Two arms hang a bumper from pivots behind a vehicle's end skin and let it swing 10° inward when it is touched. Please design the arm; we need 80 a year.

Everything is measured from the pivot's axis. The pin is 20 mm thick and runs in a plain bush, 23 mm outside and 20 mm long. The bumper bar's back face is 65 mm ahead and spans 380 to 500 mm below. The skin's inner face is 39 mm ahead and ends 330 mm below, so the arm has to pass under it. The frame's end plate stands 100 mm behind.

The bumper weighs about 30 kg. Springs and stops take the blows, but a sideways scrape may put 300 N on each arm at the bar's middle, 440 mm below the pivot. Both arms of a bumper must swing on one line.

The space decides the outline. The arm hangs straight down, 40 mm wide, and only below the skin does a toe reach forward to the bar. The toe's 70 mm high face gives a long weld. At the full 10° swing the arm's back still clears the end plate by about 10 mm.

It is 20 mm thick to match the bush. The scrape sets the strength: at the eye 17 mm of width remain beside the hole, and 300 N × 440 mm on 17 × 20 mm gives about 116 MPa. S355 takes that easily and welds well.

The plate is cut by laser, with rounded inner corners against cracks. The 23 mm eye is reamed for the bush. Both arms are then welded to the bar on one mandrel, which puts their eyes in line.

The part in FreeCAD (millimetres):

```python
"""Bumper arm. Hangs behind the fascia, and reaches out under it to the bar."""

import FreeCAD as App
import Part
from FreeCAD import Vector

BUMPER = (60, 120, 4)
BUMPER_X = 2005
BUMPER_Z = 250
BUMPER_PIVOT = (1910, 690)
BUMPER_ARM_W = 40
BUMPER_BACK = BUMPER_X - BUMPER[0] / 2
PAD_T = 20
EYE_D = 23


def pad(corners, height):
    """A pad with a closed outline through corners (u, v) or (u, v, radius)."""
    points = [Vector(c[0], c[1], 0) for c in corners]
    solid = Part.Face(Part.makePolygon(points + points[:1])).extrude(Vector(0, 0, height))
    for c in corners:
        if len(c) > 2:
            middle = Vector(c[0], c[1], height / 2)
            edges = [e for e in solid.Edges if e.CenterOfMass.distanceToPoint(middle) < 0.01]
            solid = solid.makeFillet(c[2], edges)
    return solid


half, toe, foot = BUMPER_ARM_W / 2, BUMPER_BACK - BUMPER_PIVOT[0], BUMPER_Z - BUMPER_PIVOT[1]
part = pad([(half, 24, 15), (-half, 24, 15), (-half, foot + 40, 30), (half + 10, foot - 30, 30), (toe, foot - 30), (toe, foot + 40), (half, foot + 40, 20)], PAD_T)
part = part.cut(Part.makeCylinder(EYE_D / 2, PAD_T))

result = part
Part.show(result)
```
